In the tail of an underwater vehicle a pushrod swings a brass yoke, which turns two steering flaps. The yoke needs an arm for the pushrod; that arm is this part.

- It sits on the flat inner face of the yoke's hub, which is 8 mm wide and has a 4 mm square hole on the hinge line; it must line up with that hole and become one with the yoke
- On one side the hub's flat ends 4 mm from the hinge line; there the yoke's bow begins, 3 mm wide, and slopes 16° toward the arm
- The pushrod's pivot lies 12 mm from the hinge line, on an M3 screw that reaches 3 mm into the arm from the hub's side
- During assembly a 3 mm pin enters from the inner side, on the hinge line, and carries the yoke
- The next piece stands 3.5 mm from the hub's face
- Torque 1 N m at the most, 30° each way; at mid-travel the pushrod stands 14.5° off square to the arm
- Two a year, in a dry tail with salt air

A flat arm is enough, because hub, pivot and pin all meet it square to one plane. It is laser-cut from 3 mm brass, which can be silver-soldered to the brass yoke without a screw in the narrow tail. The 3 mm thickness takes the full reach of the pivot's screw and leaves 0.5 mm to the next piece.

The 4 mm square repeats the yoke's. A square mandrel through both keeps them in line while they are soldered, and later the assembly pin hangs in it with 0.5 mm all round.

The outline is a slot 8 mm wide with its centres 12 mm apart, on the hinge line and the pivot. At 1 N m the pushrod pulls with up to 117 N, since at full swing it stands 44.5° off square and its lever shrinks to 8.6 mm. Beside the square 2 mm of brass is left on each side, which carries about 43 MPa; brass bears that even when the soldering has softened it. The pivot's hole is tapped M3, so it needs no nut.

The slot is no wider, so that the arm lies flat on the hub: its round end stops 4 mm from the hinge line, just where the flat does. A slot of 10.4 mm would carry only about 24 MPa, but its end would reach 1.2 mm past the flat and run up to 0.34 mm into the yoke's bow. An edge cut 0.1 mm too far out lifts the arm by no more than 0.03 mm, which the solder fills.

The model, in build123d:

```python
"""Tiller."""

from build123d import *

SQUARE = 4
CRANK, TILLER_T, TILLER_W = 12, 3, 8  # any wider, and the round end meets the yoke's bow
BASE = (Align.CENTER, Align.CENTER, Align.MIN)


def boss(d, z0, z1, *places, mode=Mode.ADD):
    """A round from z0 to z1, on the axis or at each place."""
    with Locations(*(places or [(0, 0)])):
        with Locations((0, 0, z0)):
            Cylinder(d / 2, z1 - z0, align=BASE, mode=mode)


def hole(d, z0, z1, *places):
    boss(d, z0, z1, *places, mode=Mode.SUBTRACT)


def square_hole(z0, z1, turn=0):
    with Locations((0, 0, z0)):
        Box(SQUARE, SQUARE, z1 - z0, rotation=(0, 0, turn), align=BASE, mode=Mode.SUBTRACT)


with BuildPart() as tiller:
    with BuildSketch():
        with Locations((0, CRANK / 2)):
            SlotCenterToCenter(CRANK, TILLER_W, rotation=90)
    extrude(amount=TILLER_T)
    square_hole(0, TILLER_T)
    hole(3, 0, TILLER_T, (0, CRANK))

result = tiller.part
```
